Oil at 40 bar presses one of a rotary table's two worms against its wheel with 5 kN, so that the table cannot rock in the backlash, and this part is both the cylinder for that and the cap on the worm's bearing lug. Distances run outward from the lug's face, along the worm's axis: the lug has a bore of 180, in which the bearing's outer ring starts 7 inside the face, and four M10 threads on a circle of 206; a piston 168 across presses on that ring and reaches 35.8 in its working place, and the plunger on it, 40 in diameter with an O-ring, reaches 59; a straight pipe brings the oil in from the side at 61.5, midway between two of the threads. Eight a year are needed, to work in an oil bath in a room that ends 85 from the face and 120 from the axis.

The plunger and the piston behind it must run true to the bearing's bore. The cap is therefore turned from C45 bar, with the cylinder bored in the same setting as the spigot that centres it in the lug.

The cylinder is 40 in diameter: 4 MPa × 1,257 mm² gives the 5 kN. It ends at 64, which is 5 beyond the plunger's tip, and a 4 mm drilling from the G1/8 port opens into that gap, so the plunger never covers it. The cylinder's mouth widens to 42.4 over a length of 3, to let the O-ring in without cutting it.

A hollow of 170 leaves 1 all round the piston, and its floor at 36 lies just behind it. Without an outlet, oil that creeps past the O-ring is shut in behind the piston, where each bar on 20,900 mm² adds 2.1 kN to the 5. A hole of 6 through the hollow's floor, 65 from the axis and opposite the port, therefore lets that oil out into the bath. The boss round the cylinder is 84 across; its wall of 22 holds the port's thread. The whole cap stands out 78, so 7 of the room remain.

The model, in CadQuery:

```python
"""Preload cap."""

import cadquery as cq

PLAY = 0.04
CLEAR = {10: 11}
G18 = (9.73, 0.907)
PORT = {G18: (8.8, 10, 5)}  # ISO 1179 ports: core, depth of the thread; a DIN 906 plug's key
B_7220_PAIR = (100, 180, 68, 2)
LUG_R = 115
PLUNGER_D, PISTON_D, PRELOAD_STEPS = 40, 168, (36, 46, 64, 78)  # 40 bar press the braking worm on with 5 kN; the cap's hollow, dome, cylinder and boss
DRAIN_D, DRAIN_R = 6, 65  # the hollow's drain, and its distance from the axis

RING_LAND = (B_7220_PAIR[1] / 2 - 9, B_7220_PAIR[1] / 2 - PLAY)

(hollow, dome, cylinder, boss), flange, bore_r = PRELOAD_STEPS, 18, PLUNGER_D / 2

cap = (
    cq.Workplane("XZ")
    .polyline([
        (PISTON_D / 2 + 1, -3), (RING_LAND[1], -3), (RING_LAND[1], 0),
        (LUG_R - 3, 0), (LUG_R - 3, flange), (93, flange),
        (93, dome - 2), (91, dome), (PLUNGER_D + 2, dome),
        (PLUNGER_D + 2, boss - 2), (PLUNGER_D, boss), (0, boss),
        (0, cylinder), (bore_r, cylinder), (bore_r, hollow + 3),
        (bore_r + 1.2, hollow), (PISTON_D / 2 + 1, hollow),
    ])
    .close()
    .revolve(360, (0, 0, 0), (0, 1, 0))
)

# Clearance holes for the cap's screws
screw_holes = (
    cq.Workplane("XY")
    .polarArray(206 / 2, 45, 360, 4)
    .circle(CLEAR[10] / 2)
    .extrude(flange)
)
cap = cap.cut(screw_holes)

# Preload port: counterbore, thread, its core, and the drilling that goes on
port_face = cq.Workplane("YZ", origin=(PLUNGER_D, 0, cylinder - 2.5))
core_d, thread_depth, _ = PORT[G18]
cap = cap.cut(port_face.circle(16 / 2).extrude(3))
for d, depth in [(G18[0], thread_depth), (core_d, thread_depth + 3), (4, PLUNGER_D / 2 + 1)]:
    cap = cap.cut(port_face.circle(d / 2).extrude(-depth))

# Drain through the hollow's floor, opposite the port, for oil that creeps past the O-ring
drain = cq.Workplane("XY", origin=(-DRAIN_R, 0, hollow)).circle(DRAIN_D / 2).extrude(dome - hollow)
cap = cap.cut(drain)

result = cap
```
